At the tip of a robot vacuum's side arm a gear must turn the corner brush at 200 rpm with up to 0.15 N m, amid dust and hair. Heights are from the arm's underside, up positive: the arm's floor is 2 mm thick with a 7.2 mm bore, an idler of 26 teeth, module 0.8, runs 16.8 mm away between 2.6 and 8.6 mm, and the cover at 9 mm has a 2.9 mm pin on the brush's axis that reaches down to 6 mm. Arm and idler are acetal. Below the arm, from −0.5 to −7.5 mm, the brush hub has a 5.2 mm square socket with a 2.6 mm hole in its base, and it has to come off when worn; yearly need, 200,000.

Gear, journal and drive shaft become one moulding, which runs in the arm without a bearing at 200 rpm. It is unfilled nylon 66, because acetal running dry on the acetal arm and idler wears fast and squeaks. Nylon grows by about 0.6% as it takes up moisture from the air, which is 0.04 mm on the journal, so the mould is cut smaller by as much and the sizes below hold in use.

- **Teeth:** 2 × 16.8 / 0.8 − 26 = 16 teeth, 6.2 mm wide. At 0.15 N m they carry 0.15 / 0.0064 = 23 N, about 17 MPa at the root, and moist nylon 66 yields only at about 55 MPa.
- **Bearings:** a 7 mm journal turns in the arm's bore. A 3.2 mm hole from above runs on the cover's pin, so the gear is held at both ends and cannot tilt away from the idler.
- **Drive:** a 5 mm square with 0.8 mm corners reaches down to −7.5 mm and fills the hub's socket. It carries the torque, so the screw only has to keep the hub on.
- **Screw:** a 1.75 mm pilot runs up the square for a 2.2 mm thread-forming screw, which an owner can undo.

Every diameter steps down from the teeth, so the part leaves a plain mould.

The part in build123d (millimetres):

```python
"""Side gear, in unfilled nylon 66 to run on acetal. The arm's underside lies at z = 24."""

import math
from build123d import *

DRAFT, DEEP = 1.0, 0.6  # degrees: usual, and on deep walls and holes
SMALL, MEDIUM, LARGE = 2.2, 2.9, 3.5  # thread-forming screws
PILOT = {SMALL: 1.75, MEDIUM: 2.3, LARGE: 2.8}
MODULES = (0.5, 0.6, 0.8)
SPUR_Z = 16


def polar(r, angle, centre=(0, 0)):
    return centre[0] + r * math.cos(math.radians(angle)), centre[1] + r * math.sin(math.radians(angle))


def lean(depth, draft=DEEP):
    return depth * math.tan(math.radians(draft))


PLANES = {"z": (Plane.XY, 1), "x": (Plane.YZ, 1), "y": (Plane.XZ, -1)}


def poly(*corners, r=0):
    clockwise = sum(a[0] * b[1] - a[1] * b[0] for a, b in zip(corners, corners[1:] + corners[:1])) < 0
    with BuildSketch(mode=Mode.PRIVATE) as sketch:
        Polygon(*(corners[::-1] if clockwise else corners), align=None)
        if r:
            fillet(sketch.vertices(), r)
    return sketch.face()


def rect(u0, u1, v0, v1, r=0):
    return poly((u0, v0), (u1, v0), (u1, v1), (u0, v1), r=r)


def oblong(centre, wide, high, r=0):
    return rect(centre[0] - wide / 2, centre[0] + wide / 2, centre[1] - high / 2, centre[1] + high / 2, r)


def disc(centre, d):
    return Face(Wire.make_circle(d / 2, Plane((*centre, 0))))


def discs(centres, d):
    return [disc(centre, d) for centre in centres]


def gear(module, teeth, thin=0.1, tip=1.0, root=1.25):
    """Involute teeth of 20 degrees, the first on +u. thin: backlash, in modules."""
    pitch, outer, inner = module * teeth / 2, module * (teeth / 2 + tip), module * (teeth / 2 - root)
    base = pitch * math.cos(math.radians(20))
    roll = lambda r: math.tan(math.acos(base / r)) - math.acos(base / r)
    half = lambda r: math.degrees((math.pi / 2 - thin) / teeth + roll(pitch) - roll(max(r, base)))
    foot, edges = max(base, inner) if base > inner + 0.05 else inner, []
    flank = (foot, (foot + outer) / 2, outer)
    for k in range(teeth):
        at = lambda r, side, n=k: polar(r, 360 * n / teeth + side * half(r))
        edges += [Edge.make_three_point_arc(*(at(r, side) for r in flank)) for side in (-1, 1)]
        edges += [Edge.make_line(at(outer, -1), at(outer, 1)), Edge.make_line(at(inner, 1), at(inner, -1, k + 1))]
        if foot > inner:
            edges += [Edge.make_line(at(inner, side), at(foot, side)) for side in (-1, 1)]
    face = Face(Wire(edges))
    return face if face.normal_at().Z > 0 else -face


def prism(outline, start, end, draft=DRAFT, axis="z"):
    """The outline lies at start, and draws in by the draft toward end."""
    plane, way = PLANES[axis]
    face, run = plane.offset(way * start) * outline, plane.z_dir * way * (end - start)
    if not draft:
        return Solid.extrude(face, run)
    if len(face.edges()) == 1:
        r = face.edge().radius
        return Solid.make_cone(r, r - lean(run.length, draft), run.length, Plane(face.edge().arc_center, z_dir=run))
    solid = Solid.extrude_taper(outline, (0, 0, run.length), draft)
    return plane.offset(way * start) * (solid if way * (end - start) > 0 else solid.mirror(Plane.XY))


def pad(outlines, start, end, draft=DRAFT, axis="z", mode=Mode.ADD):
    add([prism(face, start, end, draft, axis) for face in (outlines if isinstance(outlines, list) else [outlines])], mode=mode)


def pocket(outlines, mouth, floor, draft=DRAFT, axis="z"):
    pad(outlines, mouth, floor, draft, axis, Mode.SUBTRACT)


def holes(centres, d, mouth, floor, draft=DEEP, axis="z"):
    pocket(discs(centres, d), mouth, floor, draft, axis)


with BuildPart() as part:
    pad(gear(MODULES[2], SPUR_Z), 26.3, 32.5, 0)
    pad(disc((0, 0), 7), 26.3, 23.7, 0)
    pad(oblong((0, 0), 5, 5, 0.8), 23.7, 16.5, 0)
    holes([(0, 0)], 3.2, 32.5, 25)
    holes([(0, 0)], PILOT[SMALL], 16.5, 26)

result = part.part
```
